A delta robot's shoulder swings this arm from 45° above level to 90° below, fast, so it must be light. Origin: shoulder axis, middle of the arm; z runs toward the drive. The reducer's output face is at z 48: 63 mm pilot, seven M6 and a 6 mm dowel on a 50 mm circle. The bracket begins at z 70. At 240 mm out, two M8 ball studs seat at z ±32 and take 980 N together. A fixed buffer, 64 mm in diameter, stands 78 mm from the axis, 52° above level, from z 24 to 60; it must stop the arm half a degree past either end, with up to 14 kN. A 12 mm spring parallel to the ball line, 42 mm from it, swings under the arm to within 16° of its centre line. An 8 mm gauge pin should fix the level arm to the bracket. 120 a year.

Milled 6061 gives a light arm with true seats at 120 a year. The beam is 40 mm deep along the axis, pocketed from both sides to a 6 mm web with 5 mm rims. Its underside is hollowed near the elbow to clear the spring. There the solid section is about 21 mm high, and 980 N at 42 mm cause 14 MPa.

The 82 mm hub is recessed from the free side, so the seven screws clamp 33 mm of metal. The dowel's hole is 0.03 under size, because the pin is pressed into the bare arm and no press force reaches the reducer.

Two lugs on the hub meet the buffer, one for each end. At the root, 31 x 31 mm, 14 kN on a 31 mm lever give about 90 MPa. The gauge pin's hole goes through one lug. At the elbow, a 26 mm eye with coned ends holds the 15 mm deep M8 threads.

CAD program (build123d, mm):

```python
"""Upper arm."""

from math import acos, asin, atan2, cos, degrees, hypot, radians, sin, tan
from build123d import *

PITCH = {3: 0.5, 4: 0.7, 5: 0.8, 6: 1, 8: 1.25, 10: 1.5, 12: 1.75, 24: 3}
CORE = {3: 2.5, 4: 3.3, 5: 4.2, 6: 5, 8: 6.8, 10: 8.5, 12: 10.2, 24: 21}
CLEAR = {3: 3.4, 4: 4.5, 5: 5.5, 6: 6.6, 8: 9, 10: 11, 12: 13.5, 24: 26}
LEAD = 0.5  # lead-in chamfer of seats and spigots
ARM_L = 240
PAIR = 104
ARM_RANGE = (-45, 90)
OUTPUT_Z = 48
OUTPUT_D, OUTPUT_CIRCLE = 63, 50  # ISO 9409-1-50
OUTPUT_SCREWS, OUTPUT_DOWEL = [45 * k for k in range(1, 8)], 0
DOWEL_DEPTH = 10
BUFFER_D = 64
BUFFER_R = 78
BUFFER_ANGLE = 52
STOP_PAST = 0.5
ZERO_PIN = 8
ZERO_R = 70
HUB_D, HUB_FACE, HUB_BACK, HUB_RECESS, HUB_FLOOR, HUB_HOLE = 82, 25, OUTPUT_Z + 3, 70, 15, 20
ARM_DOWEL, ARM_DOWEL_PRESS, ARM_DOWEL_VENT = (6, 16), 0.03, 4  # an h6 pin, pressed 0.01 to 0.03 tight down to a floor in the bare arm; it slips into the reducer's H7 hole
ARM_W, ARM_WEB, ARM_RIM, ARM_POCKET_R, ARM_POCKET_TO = 40, 6, 5, 5.5, 180
ELBOW_D, ELBOW_CONE, ARM_KNEE, ARM_FILLET = 26, 8, (198, -1), 8
LUG_R, LUG_FACE, LUG_TIP, LUG_ROOT = 82, 10, 4, (30, 26)  # two lugs meet the buffer: their length, and face, back and root from their middle line; about 90 MPa at the root
LUG_LEAD = degrees(asin((BUFFER_D / 2 + LUG_FACE) / BUFFER_R))
LUG_ANGLES = (BUFFER_ANGLE - LUG_LEAD + ARM_RANGE[0] - STOP_PAST, BUFFER_ANGLE + LUG_LEAD + ARM_RANGE[1] + STOP_PAST)  # of the upper stop and the lower
BALL_OFF = 20
BOSS_W = PAIR - 2 * BALL_OFF
STUD_THREAD = 15
DOWN = (Align.CENTER, Align.CENTER, Align.MAX)
CUT = Mode.SUBTRACT


def polar(r, angle):
    return r * cos(radians(angle)), r * sin(radians(angle))


def circle_of(d, angles, z=0):
    return [(*polar(d / 2, a), z) for a in angles]


def facing(normal, points):
    """Places on a face with that outward normal."""
    return Locations(*[Plane(p, z_dir=normal).location for p in points])


def drill(d, depth, lead=0):
    Cylinder(d / 2, depth, align=DOWN, mode=CUT)
    if lead:
        Cone(d / 2, d / 2 + lead, lead, align=DOWN, mode=CUT)


def tap(d, depth):
    """A blind thread, drilled three pitches deeper."""
    drill(d, depth)
    drill(CORE[d], depth + 3 * PITCH[d])


ZERO_HOLE = polar(ZERO_R, LUG_ANGLES[1])


def tangent(centre_x, r, point, side):
    """Where a line from point touches the circle about (centre_x, 0)."""
    x, y = point[0] - centre_x, point[1]
    a = atan2(y, x) + side * acos(r / hypot(x, y))
    return centre_x + r * cos(a), r * sin(a)


def arm_outline():
    hub, eye = HUB_D / 2, ELBOW_D / 2
    lean = degrees(acos((hub - eye) / ARM_L))
    with BuildSketch() as outline:
        Circle(hub)
        with Locations((ARM_L, 0)):
            Circle(eye)
        Polygon(tangent(0, hub, ARM_KNEE, -1), ARM_KNEE, tangent(ARM_L, eye, ARM_KNEE, 1),
                (ARM_L + polar(eye, lean)[0], polar(eye, lean)[1]), polar(hub, lean), align=None)
        fillet(outline.vertices().sort_by_distance(ARM_KNEE)[0], 60)  # the hollow clears the spring, even with all three arms deep in their buffers
    return outline.sketch


def arm_pocket(z):
    with BuildSketch(Plane.XY.offset(z)) as pocket:
        add(arm_outline())
        offset(amount=-ARM_RIM)
        Rectangle(ARM_POCKET_TO, HUB_D, align=(Align.MIN, Align.CENTER), mode=Mode.INTERSECT)
        Circle(LUG_R + 10 if z > 0 else HUB_D / 2 + 1, mode=CUT)  # on the reducer's side it starts beyond the lug
        fillet(pocket.vertices(), ARM_POCKET_R)
    return pocket.sketch


def hub_outline(z=0):
    with BuildSketch(Plane.XY.offset(z)) as outline:
        Circle(HUB_D / 2)
        for angle, s in zip(LUG_ANGLES, (1, -1)):
            Polygon(*[(0, s * LUG_FACE), (LUG_ROOT[0], -s * LUG_ROOT[1]), (LUG_R, -s * LUG_TIP), (LUG_R, s * LUG_FACE)][::s], align=None, rotation=angle)
        fillet([v for v in outline.vertices() if hypot(v.X, v.Y) > LUG_R], 3)
        fillet([v for v in outline.vertices() if abs(v.Y) > 1 and abs(hypot(v.X, v.Y) - HUB_D / 2) < 0.01], ARM_FILLET + 0.5)
    return outline.sketch


half, boss, eye = ARM_W / 2, BOSS_W / 2, ELBOW_D / 2
tip = eye - ELBOW_CONE * tan(radians(30))
with BuildPart() as p:
    extrude(hub_outline(half), HUB_BACK - half)
    with BuildSketch(Plane.XY.offset(half)):
        Circle(HUB_D / 2)
    extrude(amount=-half - HUB_FACE)
    extrude(arm_outline(), half, both=True)
    with Locations((ARM_L, 0)):
        Cylinder(eye, 2 * (boss - ELBOW_CONE))
    for side in (-1, 1):
        extrude(arm_pocket(side * half), -side * (ARM_W - ARM_WEB) / 2, mode=CUT)
        with facing((0, 0, side), [(ARM_L, 0, side * boss)]):
            Cone(eye, tip, ELBOW_CONE, align=DOWN)
            tap(8, STUD_THREAD)
    with Locations((0, 0, HUB_BACK)):
        drill(OUTPUT_D + 0.03, HUB_BACK - OUTPUT_Z, LEAD)
        drill(HUB_HOLE, HUB_BACK)
    with Locations((*ZERO_HOLE, HUB_BACK)):
        drill(ZERO_PIN, HUB_BACK - half)
    with facing((0, 0, -1), [(0, 0, -HUB_FACE)]):
        drill(HUB_RECESS, HUB_FACE + HUB_FLOOR)
    with Locations(*circle_of(OUTPUT_CIRCLE, OUTPUT_SCREWS, OUTPUT_Z)):
        drill(CLEAR[6], OUTPUT_Z)
    with Locations(*circle_of(OUTPUT_CIRCLE, [OUTPUT_DOWEL], OUTPUT_Z)):
        drill(ARM_DOWEL[0] - ARM_DOWEL_PRESS, DOWEL_DEPTH - LEAD, LEAD)
        drill(ARM_DOWEL[0] - 0.2, DOWEL_DEPTH)
        drill(ARM_DOWEL_VENT, OUTPUT_Z)

result = p.part
```
